On top of a pool cleaning robot a switch knob turns in a round neck. This ring keeps the knob from coming out, and comes off by hand for repairs. Heights are from the neck's top face.

- Neck Ø45, widening to Ø45.3 lower down. Two opposite pins, Ø3, stand out to Ø49.2 at 9.7 mm below the top.
- A fixed clear flange, Ø43.8, lies on the neck and ends at +2.1.
- The knob's flange, Ø34, ends at +1.9; above it the stem is Ø28. It must turn freely.
- A lamp lights the clear flange 18 mm from the axis, in line with one pin. It must be seen from above.
- The knob's handle, fitted later, starts at +16.7. It is Ø37, with a tail that reaches 29 mm from the axis and never stands over the lamp.
- The ring stands in a well, Ø73, whose floor is at -14.8.
- Wet fingers, sun, chlorinated water. 30,000 a year.

The neck's two pins invite a bayonet, which needs no screws and no tool. The ring goes on 17° off its place and turns home. In each slot a spring finger 1.5 mm thick, moulded in one with the ring, lifts about 0.3 mm as the pin passes its nose, then clicks behind it. The pin has 0.3 mm of play, so moulding tolerances do not jam it.

A lip 2.1 mm thick reaches in to Ø28.8. It overlaps the knob's flange by 2.6 mm and clears it by 0.2 mm, so the knob turns but cannot lift out. The handle does not pass through the lip, so once it is on, ring and knob come off together. A Ø2.6 hole through the lip shows the lamp. The handle overhangs it: from straight above only the hole's outer 0.8 mm shows, from about 10° toward the lamp's side all of it, and from the far side nothing. The two slots are alike, so the ring also locks half a turn round, and with one hole its lip would then hide the lamp. A second Ø2.6 hole therefore lies opposite the first, also 18 mm from the axis, and the lamp shows either way round.

Forty-four teeth give wet fingers a grip. At about Ø55 the ring leaves nearly 9 mm round it in the well. ASA is chosen for the sun; two slides in the mould form the slots.

The part in CadQuery (millimetres):

```python
"""Collar. A toothed ring that locks on the neck. It holds the knob in, and has two holes in its lip, so that the lamp shows whichever way round it locks. z counts from the pool floor: the neck's top face is at 243.3."""

import math
import cadquery as cq

WELL_FLOOR = 228.5
COLLAR_D = 55
COLLAR_TOP = 250
COLLAR_TEETH = 44
STEM_D = 28
NECK_D = 45
NECK_TOP = 243.3
CUP_TOP = NECK_TOP + 2.1
COLLAR_FOOT = WELL_FLOOR + 0.6
NECK_PINS = (233.6, 3, 24.6, 17)


def bayonet_slots(pins, foot):
    """Two J-shaped slots. Each pin has 0.3 of play over a solid floor, and clicks past the nose of a long spring finger above it"""
    z, d, reach, turn = pins
    r, entry = d / 2, -(reach - 1) * math.sin(math.radians(turn))
    floor, roof, root, tip, end = z - r - 0.3, z + r + 0.1, entry - r - 0.9, -0.4 * r, r + 0.05
    slot = (
        cq.Workplane("YZ")
        .workplane(offset=0.69 * reach)
        .polyline([
            (root, foot - 1), (entry + r + 0.4, foot - 1), (entry + r + 0.4, floor), (end, floor),
            (end, roof + r + 1), (root, roof + r + 1), (root, roof + r), (tip, roof + r), (tip, roof),
            (0.05 - r, floor + 0.89 * d), (-2.4 * r, roof), (root, roof),
        ])
        .close()
        .extrude(50)
    )
    return slot.union(slot.rotate((0, 0, 0), (0, 0, 1), 180))


r, lip = COLLAR_D / 2 - 1.2, CUP_TOP + 2.1
ring = (
    cq.Workplane("XZ")
    .polyline([
        (NECK_D / 2 + 0.9, COLLAR_FOOT), (r + 0.3, COLLAR_FOOT), (r, COLLAR_TOP - 0.8), (r - 0.8, COLLAR_TOP),
        (20.4, COLLAR_TOP), (20, lip), (STEM_D / 2 + 0.4, lip), (STEM_D / 2 + 0.4, CUP_TOP),
        (NECK_D / 2 + 0.2, CUP_TOP), (NECK_D / 2 + 0.38, COLLAR_FOOT + 0.6),
    ])
    .close()
    .revolve(360, (0, 0, 0), (0, 1, 0))
)
teeth = (
    cq.Workplane("XY", origin=(0, 0, COLLAR_FOOT))
    .polarArray(r + 0.3, 0, 360, COLLAR_TEETH)
    .rect(2.2, 2.3)
    .extrude(COLLAR_TOP - COLLAR_FOOT - 1.2, taper=0.5)
)
holes = (
    cq.Workplane("XY", origin=(0, 0, CUP_TOP))
    .pushPoints([(18, 0), (-18, 0)])
    .circle(2.6 / 2)
    .extrude(2.5)
)
collar = ring.union(teeth).cut(holes).cut(bayonet_slots(NECK_PINS, COLLAR_FOOT))

result = collar
```
